Loose chains of metal tubes hang from the edges of a teaching model. Between and behind the tubes sits a bead, which students also pick up and pass round.

Requirements:
- It slides freely on a 0.18 mm braided line and doesn't fray it.
- It butts against tubes of 2 mm outside and 1.7 mm bore. It must not slip into them, and should centre itself on their mouths.
- A flattened sleeve, 1.9 mm wide, ends some of the lines and must not pull through the bead.
- Lying on the table, it keeps the line at least 1.2 mm above it.
- Fingers must be able to find and grip it.
- Room temperature, dry, no load beyond the weight of a few tubes.
- 110 a year.

A ball suits this job, since its round shoulder finds the middle of a tube's mouth by itself. I make it 4 mm in diameter, twice the tube, so it can't enter the bore and fingers can pick it up. The middle of its hole is 2 mm above the table and the lowest wall 1.5 mm, so a slack line stays high enough.

The ends are cut flat to a length of 3.7 mm. Each flat is then 1.5 mm across, less than the 1.7 mm bore, so the tube's rim meets the ball's curve and not the flat.

The hole is 1 mm, a stock drill. It is easy to thread with 0.18 mm line, and far too small for the 1.9 mm sleeve. Its mouths have a 0.1 mm chamfer to spare the line.

Acetal turns cleanly and slides well on the line. At 110 a year it is turned from rod and drilled in the same setting; a mould wouldn't pay.

CAD program (CadQuery, mm):

```python
"""Bead."""

import cadquery as cq

BEAD_D = 4
BEAD_LENGTH = 3.7
BEAD_HOLE = 1
BEAD_BREAK = 0.1
diameter = BEAD_D
length = BEAD_LENGTH
hole = BEAD_HOLE

ball = (
    cq.Workplane("XY")
    .sphere(diameter / 2)
    .intersect(cq.Workplane("XY").box(2 * diameter, 2 * diameter, length))
    .faces(">Z")
    .workplane()
    .hole(hole)
    .edges(cq.selectors.RadiusNthSelector(0))
    .chamfer(BEAD_BREAK)
)

result = ball
```
